The barrel is the pressure tube and backbone of a rodless air drive: a 25 mm piston works in it at up to 8 bar and moves a slide through a slot that faces front, 28° above level, and must pass guides 4.7 mm thick. With y back from the bore axis and z up from the drive's base (bore at z = 24), the 401 mm barrel carries a rail 24 mm wide, middle y = 8, seat z = 43, on ten M4 screws 40 mm apart, its holes made to order; end caps on M5 screws at (12.6, 36), (12.6, 12) and (-12.6, 12), each with a spigot in the bore and a 4 mm dowel at (18, 39.5), pressed 5 mm into the barrel; M3 slot nuts in front at z = 15; position switches in the back at z = 12 and 32; profile mounts on a dovetail 39 mm wide underneath; and an air passage at (0, 6.9). Two elastic bands shut the slot, the inner with a 9 mm body ending 14.8 mm from the axis, the outer 13 mm wide and lying at 19 mm, with ribs 5.5 mm over their barbs that catch between; 1,000 a year.

Nearly everything here runs the full length, so I extrude it in 6063-T6: bore, band chamber, nut groove and air passage come with the section. The profile is extruded closed, then the slot is milled open and the bore sized to H9 and hard anodised.

The slot is 5 mm wide for the 4.7 mm guides. Midway through it a chamber 6 mm wide catches the 5.5 mm barbs, and its sloping ends let them go again. The inner band bears on 2 mm of shoulder each side: 0.8 MPa x 9 mm over 4 mm is 1.8 MPa.

The rail's screws are the tight spot. On the rail's middle their 9 mm drillings would break into the bore. I set them 3.5 mm further back, which leaves 1.5 mm of wall. A shoulder 1.5 mm high behind the seat aligns the rail. The passage keeps 2.3 mm to the bore. Each bore end has a 0.6 mm lead for the seals.

The part in build123d (millimetres):

```python
"""Barrel."""

from math import cos, radians, sin, tan
from build123d import *

STROKE = 250
BORE, BORE_Z = 25, 24
SLOT_ANGLE = 28  # above level, toward the front
SIDES = (-1, 1)
M4 = (4, 0.7, 3.3)
M5 = (5, 0.8, 4.2)
CAP_T = 24.5
BARREL_L = STROKE + 200 - 2 * CAP_T
CAP_X = BARREL_L / 2
CAP_SCREWS = [(12.6, 36), (12.6, 12), (-12.6, 12)]
CAP_DOWEL_AT = (18, 39.5)  # clocks the cap about its spigot
RETURN_AT, RETURN_D = (0, 6.9), 4.6  # air passage from the right cap to the left chamber
BARREL_W, BARREL_LOW, BARREL_TOP, FACE_N = 44, 2, 42, 20
DOVETAIL_W, DOVETAIL_H = 39, 2.5  # for profile mounts
RAIL_SEAT, SHOULDER_H = BARREL_TOP + 1, 1.5  # the pad under the rail and the shoulder behind it
GROOVE_Z, GROOVE_MOUTH, GROOVE_LIP, GROOVE_WIDE, GROOVE_DEEP = 15, 5.2, 1.5, 8.4, 5.6  # for slot nuts of size 5
SWITCH_GROOVES, SWITCH_MOUTH, SWITCH_LIP, SWITCH_WIDE, SWITCH_DEEP = (12, 32), 5.1, 1.2, 6.6, 4.6  # in the back; the lower one lies opposite the slot and leaves 7.3 of wall to the bore
SLOT_W, CATCH_W, SEAT_W = 5, 6, 9  # slot, the chamber in which both bands catch, and the sealing band's seat
SEAT_N, CATCH_N, BANDS_MEET, BED_N = 14.8, (15.6, 17.8), 16.7, 19
CATCH_RAMP, CATCH_R, SLOT_LEAD = 0.7, 0.5, 0.3  # the chamber's sloping ends let the bands go
BARREL_THREAD_DEEP, BORE_LEAD = 13, 0.6
BAND_W = 13
BAND_PLAY = 0.1
RAIL_Y = 8
RAIL_W = 24
RAIL_PITCH = 40
RAIL_SCREWS = [RAIL_PITCH * (k - 4.5) for k in range(10)]
RAIL_SCREW_Y, RAIL_THREAD_DEEP, RAIL_DRILL_DEEP = RAIL_Y + 3.5, 7.6, 9  # behind the rail's middle, where the barrel is deep
JOINT_DOWEL = (4, 10)
DOWEL_TIGHT = 0.02
DOWN = (Align.CENTER, Align.CENTER, Align.MAX)
SLOT_COS, SLOT_SIN = cos(radians(SLOT_ANGLE)), sin(radians(SLOT_ANGLE))


def slot(t, n):
    """y and z of a point of the slot's frame."""
    return t * SLOT_SIN - n * SLOT_COS, BORE_Z + t * SLOT_COS + n * SLOT_SIN


def slope_at_y(n, y):
    return slot((y + n * SLOT_COS) / SLOT_SIN, n)


def slope_at_z(n, z):
    return slot((z - BORE_Z - n * SLOT_SIN) / SLOT_COS, n)


SLOT_VIEW = Location((0, BORE_Z), 90 - SLOT_ANGLE)  # places a sketch in t and n on a section in y and z


def outline(points):
    """A face through (u, v) corners; a third number rounds that corner."""
    with BuildSketch() as sketch:
        with BuildLine():
            Polyline(*[p[:2] for p in points], close=True)
        make_face()
        for u, v, *radius in points:
            if radius:
                fillet(sketch.vertices().sort_by_distance((u, v, 0))[0], radius[0])
    face = sketch.face()
    return face if face.normal_at().Z > 0 else -face


def box(u0, u1, v0, v1, *radius):
    return outline([(u0, v0, *radius), (u1, v0, *radius), (u1, v1, *radius), (u0, v1, *radius)])


def both_halves(half):
    """A symmetric outline from its half at u > 0, listed upward."""
    return outline(half + [(-u, *rest) for u, *rest in reversed(half)])


def drilled(d, deep, point=140):
    """A drill's cut from z = 0 downward, with its point."""
    tip = d / 2 / tan(radians(point / 2))
    return Solid.revolve(Plane.XZ * outline([(0, 0), (d / 2, 0), (d / 2, -deep), (0, -deep - tip)]), 360, Axis.Z)


def drill_depth(thread, deep):
    return deep + 3 * thread[1]


def tapped(thread, deep, drill_deep=None, point=140):
    """A blind tapped hole from z = 0 downward."""
    return drilled(thread[2], drill_deep or drill_depth(thread, deep), point) + Solid.make_cylinder(thread[0] / 2, deep, Plane.XY.offset(-deep))


def facing(point, way):
    """The place whose z axis points that way."""
    return Location(Plane(origin=point, x_dir=(0, 1, 0) if way[0] else (1, 0, 0), z_dir=way))


def barrel_section(slotted=True, bore=BORE):
    half, low = BARREL_W / 2, BARREL_LOW + DOVETAIL_H
    foot, waist, rail_front, rail_back = DOVETAIL_W / 2, DOVETAIL_W / 2 - 1.4, RAIL_Y - RAIL_W / 2, RAIL_Y + RAIL_W / 2
    throat, (near, far) = SLOT_W / 2, CATCH_N
    with BuildSketch() as section:
        add(outline([(foot, BARREL_LOW, 0.4), (waist, low, 0.4), (half, low, 1), (half, RAIL_SEAT + SHOULDER_H, 0.5),
                     (rail_back, RAIL_SEAT + SHOULDER_H), (rail_back, RAIL_SEAT), (rail_front, RAIL_SEAT), (rail_front - 1, BARREL_TOP),
                     (*slope_at_z(FACE_N, BARREL_TOP), 3.5), (*slope_at_y(FACE_N, -half), 2),
                     (-half, low, 1), (-waist, low, 0.4), (-foot, BARREL_LOW, 0.4)]))
        add(box(-half - 1, -half + GROOVE_LIP, GROOVE_Z - GROOVE_MOUTH / 2, GROOVE_Z + GROOVE_MOUTH / 2), mode=Mode.SUBTRACT)
        add(box(-half + GROOVE_LIP, -half + GROOVE_DEEP, GROOVE_Z - GROOVE_WIDE / 2, GROOVE_Z + GROOVE_WIDE / 2, 0.4), mode=Mode.SUBTRACT)
        for z in SWITCH_GROOVES:
            add(box(half - SWITCH_DEEP / 2, half + 1, z - SWITCH_MOUTH / 2, z + SWITCH_MOUTH / 2), mode=Mode.SUBTRACT)
            add(box(half - SWITCH_DEEP, half - SWITCH_LIP, z - SWITCH_WIDE / 2, z + SWITCH_WIDE / 2, 1), mode=Mode.SUBTRACT)
        with Locations(*CAP_SCREWS[1:]):  # the upper screw's hole is drilled: the rail's screws need the metal there
            Circle(M5[2] / 2, mode=Mode.SUBTRACT)
        with Locations(RETURN_AT):
            Circle(RETURN_D / 2, mode=Mode.SUBTRACT)
        with Locations(SLOT_VIEW):
            Circle(bore / 2, mode=Mode.SUBTRACT)
            add(both_halves([(SEAT_W / 2, 0), (SEAT_W / 2, seat_edge()), (throat, SEAT_N, CATCH_R), (throat, near, CATCH_R),
                             (CATCH_W / 2, near + CATCH_RAMP, CATCH_R), (CATCH_W / 2, far - CATCH_RAMP, CATCH_R),
                             (SLOT_W - CATCH_W / 2, far + CATCH_RAMP)]), mode=Mode.SUBTRACT)
            if slotted:
                bed = BAND_W / 2 + 2 * BAND_PLAY
                add(both_halves([(throat, BANDS_MEET), (throat, BED_N - SLOT_LEAD), (throat + SLOT_LEAD, BED_N), (bed, BED_N), (bed, FACE_N + 1)]),
                    mode=Mode.SUBTRACT)
    return section.face()


def seat_edge():
    """n where the sealing band's seat leaves the bore."""
    return (BORE**2 - SEAT_W**2) ** 0.5 / 2


with BuildPart() as barrel:
    extrude(Plane.YZ * barrel_section(), CAP_X, both=True)
    with Locations(*[(x, RAIL_SCREW_Y, RAIL_SEAT) for x in RAIL_SCREWS]):
        add(tapped(M4, RAIL_THREAD_DEEP, RAIL_DRILL_DEEP), mode=Mode.SUBTRACT)
    for side in SIDES:
        with Locations(*[facing((side * CAP_X, *at), (side, 0, 0)) for at in CAP_SCREWS]):
            add(tapped(M5, BARREL_THREAD_DEEP, point=118), mode=Mode.SUBTRACT)
        with Locations(facing((side * CAP_X, *CAP_DOWEL_AT), (side, 0, 0))):
            add(drilled(JOINT_DOWEL[0] - DOWEL_TIGHT, JOINT_DOWEL[1] / 2 + 0.5, 118), mode=Mode.SUBTRACT)
        with Locations(facing((side * CAP_X, 0, BORE_Z), (side, 0, 0))):
            Cone(BORE / 2 - 1, BORE / 2 + BORE_LEAD, 1 + BORE_LEAD, align=DOWN, mode=Mode.SUBTRACT)

result = barrel.part
```
